- Fixed foot of a six-axis bar robot, 600 a year. Datum: counter plate z = 0, waist axis x = y = 0, sockets toward +y.
- Counter plate: M8 at (±95, 76) and (±52, -110); 6 mm dowels at (±117, 0).
- Waist gear: 115 mm pilot, seated at z 176, twelve M5 on a 100 mm circle, screwed from below. Its 142 mm ring turns in a 170 × 8 seal. The shoulder starts at z 210. To set the waist's zero, a 10 mm gauge pin lies in a notch of both rims, at radius 101.5 and 120° from +x.
- Stop dog and two pads: on z 178, out to radius 83.
- Belt motor: 80 mm square, axis at y 79, reaching down to z 6.5. Its plate seats at z 132.85 with M5 at (±48, 42) and (±48, 84).
- Connector plate, 132 × 154, from z 10 up, on a 0.7 mm gasket on y 199.3. Encoder board inside; its battery is changed from above. Two 6 mm air hoses from the plate loop round the inside at z 22 to 30, then rise through the gear.
- Peak loads: 395 N m about the axis; 545 N m tilting at the shoulder axis, z 400, from an arm 0.99 m long. That makes about 875 N m at the counter.
- Drink gets spilled on it.

The base must hold gear, motor and sockets in one stiff, closed shell. At 600 a year I sand cast it in A356, upright on one core, and mill it from below, above and behind.

A round column carries the gear, and a box behind it takes motor and connectors. Between foot and deck, the walls run from about 7 to 10 mm. The foot is a solid ring about 27 mm thick, which the foundry must chill or feed against shrinkage. The gear sits on a 12 mm deck: 395 N m at 50 mm radius is 0.66 kN for each of twelve M5, which friction can hold. Six 8 mm ribs tie the deck to the front wall.

Four lugs, faced at 27 mm, take the M8. Stretched up, the arm swings like a 0.99 m rod, so it also pushes the shoulder axis sideways with 545 / 0.66 = 0.83 kN. At 0.4 m above the counter that adds 330 N m, 875 N m in all. Tilting sideways puts 875 × 0.095 / (2 × (0.095² + 0.052²)) = 3.5 kN on a rear bolt, and tilting diagonally about 4.3 kN. A tightened M8 of class 8.8 clamps with about 16 kN, so the foot stays down.

The underside is open for motor and belt, with a 5.7 mm recess so that its cover stays off the counter. A window on top reaches the battery. The stop's channel is milled round a cast lug, which backs both pads.

The model, in CadQuery:

```python
"""Base."""

import math
import cadquery as cq


def polar(r, angle):
    return r * math.cos(math.radians(angle)), r * math.sin(math.radians(angle))


def both(*points):
    """The points and their mirror images in the first coordinate."""
    return [(side * a, b) for a, b in points for side in (1, -1)]


RANGE = 240  # J1, to either side
STOCK = 2.5
DRAFT = 1.5
LEAD = 0.5
CAST_WALL = 8
PITCH = {3: 0.5, 4: 0.7, 5: 0.8}
CLEAR = {5: 5.5, 8: 9}
GASKET_GAP = 0.7
GEAR_RING, GEAR_HUB, GEAR_NOSE = 142, 115, 22
HUB_BOLTS_D, HUB_BOLTS_COUNT = 100, 12
SEAL_D = 170
PULLEY_W = 18
PULLEY_SEAT = 2
PLATE_T = 6.35
FEET = both((48, 42), (48, 84))
BELT_AT = GEAR_NOSE - PULLEY_SEAT + PULLEY_W / 2  # from the gear's input face
MOTOR_AT = BELT_AT + 20.5
PAD_INNER, PAD_OUTER, PAD_THICK, PAD_ARC, PAD_CORNER = 71.5, 82.8, 12, 36, 5  # radii, thickness, degrees, and the corner that lies in the milled one
PAD_SCREW = 3
PAD_SCREW_AT = 7
PAD_PLAY = 0.2
OVERRUN, BLOCK_HALF, DOG_HALF, LUG_STOCK = 2, 26, 21, 2.5  # degrees
DOG_SWING = RANGE + OVERRUN + BLOCK_HALF + DOG_HALF - 180
LUG_HALF = 180 - DOG_SWING - DOG_HALF - PAD_ARC
LUG_WAY = 90
ZERO_D = 10
ZERO_LENGTH = 6
ZERO_R = 101.5
BASE_TOP, DECK, DECK_UNDER, BASE_RECESS = 207, 176, 164, 5 + GASKET_GAP
BASE_SKIN = [(0, 0), (125, 0), (124, 23, 7), (107, 27, 7), (101, 177, 1), (99.3, 179), (98.5, BASE_TOP), (0, BASE_TOP)]
BOX_HALF, BOX_BACK, BOX_TOP = 74, 200, 171  # connector box
FOOT_HOLES, FOOT_DOWELS = both((95, 76), (52, -110)), both((117, 0))  # M8 with washers, and 6 H7
FOOT_LUG, FOOT_SEAT, FOOT_SPOT, FOOT_SPOT_R = 28, 27, 63, 142.5  # a lug's diameter and height; the circle that faces it, and where that stands
DOG_TRACK, J1_SEAL_SEAT, BASE_MOUTH = DECK + 2, BASE_TOP - 9, 80
BASE_RIBS = range(180, 361, 36)
FLOOR_R = 109
FLOOR_SCREWS = both(polar(103, -60), polar(103, -10), polar(103, 30), (69, 125), (60, 187))
PANEL_FACE = BOX_BACK - GASKET_GAP
PANEL_SCREWS = both((60, 18), (60, 87), (60, 156))
CELL_COVER_Z, CELL_STEP, CELL_COVER_SCREWS = BOX_TOP - 2, 115, both((56, 125), (56, 175))  # over the board's cell and plugs
PLATE_FACE = DECK - (MOTOR_AT - PLATE_T)  # the seat of the motor's plate
ROOF = DECK_UNDER - STOCK


def oblong(x0, x1, y0, y1, z0, z1, r, along="|Z"):
    """A block with its edges along one axis rounded."""
    block = cq.Workplane("XY").box(x1 - x0, y1 - y0, z1 - z0, centered=False)
    return block.edges(along).fillet(r).translate((x0, y0, z0))


def turned(profile):
    """A solid of revolution about z through (radius, z, corner radius)."""
    points = [p[:2] for p in profile]
    sketch = cq.Sketch().polygon([*points, points[0]])
    for r, z, corner in [p for p in profile if len(p) > 2]:
        sketch = sketch.reset().vertices(cq.selectors.NearestToPointSelector((r, z, 0))).fillet(corner)
    return cq.Workplane("XZ").placeSketch(sketch.reset()).revolve(360, (0, 0, 0), (0, 1, 0))


def sector(inner, outer, start, end, corner, low, high):
    """A piece of a ring between two angles and two levels."""
    middle = (start + end) / 2
    return (
        cq.Workplane("XY", origin=(0, 0, low))
        .moveTo(*polar(inner, start))
        .threePointArc(polar(inner, middle), polar(inner, end))
        .lineTo(*polar(outer, end))
        .threePointArc(polar(outer, middle), polar(outer, start))
        .close()
        .extrude(high - low)
        .edges("|Z")
        .fillet(corner)
    )


def bore(d, low, high, points=((0, 0),)):
    """Upright cylinders between two levels."""
    return cq.Workplane("XY", origin=(0, 0, low)).pushPoints(points).circle(d / 2).extrude(high - low)


def blind(plane, points, d, depth, core, deep):
    """Blind holes along the plane's normal, with the drill's deeper core and its tip."""
    drill = (
        cq.Workplane("XZ")
        .polyline([(0, 0), (d / 2, 0), (d / 2, depth), (core / 2, depth), (core / 2, deep), (0, deep + 0.182 * core)])
        .close()
        .revolve(360, (0, 0, 0), (0, 1, 0))
        .val()
    )
    return plane.pushPoints(points).eachpoint(lambda loc: drill.moved(loc), True)


def tapped(plane, points, d, depth):
    return blind(plane, points, d, depth, round(d - PITCH[d], 1), depth + 3 * PITCH[d])


def foot_lug(x, y):
    height = FOOT_SEAT + STOCK
    narrow = 2 * height * math.tan(math.radians(DRAFT))
    return (
        cq.Workplane("XY", origin=(math.hypot(x, y) - 6, 0, 0))
        .slot2D(FOOT_LUG + 12, FOOT_LUG)
        .workplane(offset=height)
        .slot2D(FOOT_LUG + 12 - narrow, FOOT_LUG - narrow)
        .loft(ruled=True)
        .rotate((0, 0, 0), (0, 0, 1), math.degrees(math.atan2(y, x)))
    )


def base_skin():
    depth = BOX_BACK + 5 - 20
    skin = (
        cq.Workplane("XY", origin=(0, 20 + depth / 2, 0))
        .placeSketch(cq.Sketch().rect(2 * BOX_HALF, depth).vertices().fillet(8).reset())
        .extrude(BOX_TOP, taper=1.1)
        .faces(">Z")
        .edges()
        .fillet(4)
    )
    # a cove where the connector box meets the turned body
    skin = (
        skin.union(turned(BASE_SKIN))
        .edges(cq.selectors.BoxSelector((-90, 60, 0), (90, 110, BOX_TOP + 1)))
        .fillet(10)
    )
    for x, y in FOOT_HOLES:
        skin = skin.union(foot_lug(x, y))
    return skin


def base_room():
    room = oblong(-64, 64, 20, BOX_BACK - CAST_WALL, 0, ROOF, 6).faces(">Z").edges().fillet(4)
    room = room.union(turned([
        (0, 0), (98, 0), (93, ROOF, 6), (41.5, ROOF), (41.5, DOG_TRACK + 2),
        (BASE_MOUTH - 1, DOG_TRACK + 2, 2), (BASE_MOUTH, BASE_TOP), (0, BASE_TOP),
    ]))
    half = LUG_HALF + LUG_STOCK
    room = room.cut(sector(73, 86, LUG_WAY - half, LUG_WAY + half, 1, DECK, DOG_TRACK + PAD_THICK))
    low = PLATE_FACE - STOCK
    for x, y in FEET:
        room = room.cut(cq.Workplane(obj=cq.Solid.makeCone(15 / 2, 16.5 / 2, ROOF - low, cq.Vector(x, y, low))))
    for x in (-64.5, 64.5):
        room = room.cut(oblong(x - 9, x + 9, 181, 205, 0, ROOF, 4))  # corner posts for the screws
    rib = (
        cq.Workplane("XZ")
        .polyline([(100, 50), (100, DECK), (76, DECK), (76, ROOF - 40)])
        .close()
        .extrude(CAST_WALL / 2, both=True)
    )
    for angle in BASE_RIBS:
        room = room.cut(rib.rotate((0, 0, 0), (0, 0, 1), angle))  # they end above the hoses' loop
    return room


base = base_skin().cut(base_room())

# from below
base = (
    base
    # floor recess, also under the box
    .cut(bore(2 * FLOOR_R + 2, 0, BASE_RECESS))
    .cut(oblong(-BOX_HALF - 2, BOX_HALF + 2, 60, BOX_BACK + 18, 0, BASE_RECESS, 10))
    # pulley passage
    .cut(bore(88, ROOF, DECK + 4))
    # J1 screw seat
    .cut(bore(111, ROOF, DECK_UNDER))
    # J1 motor seat and plate
    .cut(oblong(-60, 60, 17, 109, PLATE_FACE - STOCK, PLATE_FACE, 32))
    .cut(tapped(cq.Workplane("XY", origin=(0, 0, PLATE_FACE)), FEET, 5, 11))
    # floor screws
    .cut(tapped(cq.Workplane("XY", origin=(0, 0, BASE_RECESS)), FLOOR_SCREWS, 4, 9))
    # foot bolts and dowels
    .cut(bore(CLEAR[8], 0, FOOT_SEAT + STOCK, FOOT_HOLES))
    .cut(blind(cq.Workplane("XY"), FOOT_DOWELS, 6, 10, 5.8, 11))
)

# from above
hub_screws = (
    cq.Workplane("XY", origin=(0, 0, DECK_UNDER))
    .polarArray(HUB_BOLTS_D / 2, 180 / HUB_BOLTS_COUNT, 360, HUB_BOLTS_COUNT)
    .circle(CLEAR[5] / 2)
    .extrude(DECK - DECK_UNDER)
)
seal_r, hub_r = SEAL_D / 2, GEAR_HUB / 2
base = (
    base
    # J1 seal seat
    .cut(turned([(0, J1_SEAL_SEAT), (seal_r, J1_SEAL_SEAT), (seal_r, BASE_TOP - LEAD), (seal_r + LEAD, BASE_TOP), (0, BASE_TOP)]))
    # stop dog's track
    .cut(bore(GEAR_RING + 2, DOG_TRACK, DOG_TRACK + 2))
    # J1 gear pilot
    .cut(turned([(0, DECK), (hub_r, DECK), (hub_r, DOG_TRACK - LEAD), (hub_r + LEAD, DOG_TRACK), (0, DOG_TRACK)]))
    # J1 zero notch
    .cut(bore(ZERO_D, BASE_TOP - ZERO_LENGTH, BASE_TOP, [polar(ZERO_R, 120)]))
    .cut(hub_screws)
    # cell cover's face, window and screws
    .cut(oblong(-85, 85, CELL_STEP, BOX_BACK + 16, CELL_COVER_Z, BOX_TOP + 1, 10))
    .cut(oblong(-49, 49, 124, 189, DECK_UNDER - 4, CELL_COVER_Z, 10))
    .cut(bore(4, ROOF, CELL_COVER_Z, CELL_COVER_SCREWS))
)

# from the back: the panel's face, window and screws
base = (
    base
    .cut(oblong(-112, 112, PANEL_FACE, BOX_BACK + 6, -35, 205, 32, "|Y"))
    .cut(oblong(-54.5, 54.5, BOX_BACK - 12, PANEL_FACE, 22, 153, 6.5, "|Y"))
    .cut(tapped(cq.Workplane("XZ", origin=(0, PANEL_FACE, 0)), PANEL_SCREWS, 4, PANEL_FACE - (BOX_BACK - 9)))
)

# foot seats
foot_spots = [polar(FOOT_SPOT_R, math.degrees(math.atan2(y, x))) for x, y in FOOT_HOLES]
base = base.cut(bore(FOOT_SPOT, FOOT_SEAT, FOOT_SEAT + 8, foot_spots))

# buffer screws, on a plane that looks down, with its x along the lug
pad_r = (PAD_INNER + PAD_OUTER) / 2
pad_angle = LUG_HALF + math.degrees(PAD_SCREW_AT / pad_r)
pad_plane = cq.Workplane(cq.Plane(origin=(0, 0, DOG_TRACK), xDir=(0, 1, 0), normal=(0, 0, -1)))
base = base.cut(tapped(pad_plane, [polar(pad_r, pad_angle), polar(pad_r, -pad_angle)], PAD_SCREW, 7))

# The milled seats on both sides of the lug are one channel, in which the dog runs.
base = base.cut(sector(
    PAD_INNER - PAD_CORNER, PAD_OUTER + PAD_PLAY,
    LUG_WAY + LUG_HALF, LUG_WAY + 360 - LUG_HALF,
    PAD_CORNER - PAD_PLAY, DOG_TRACK, J1_SEAL_SEAT,
))

result = base
```
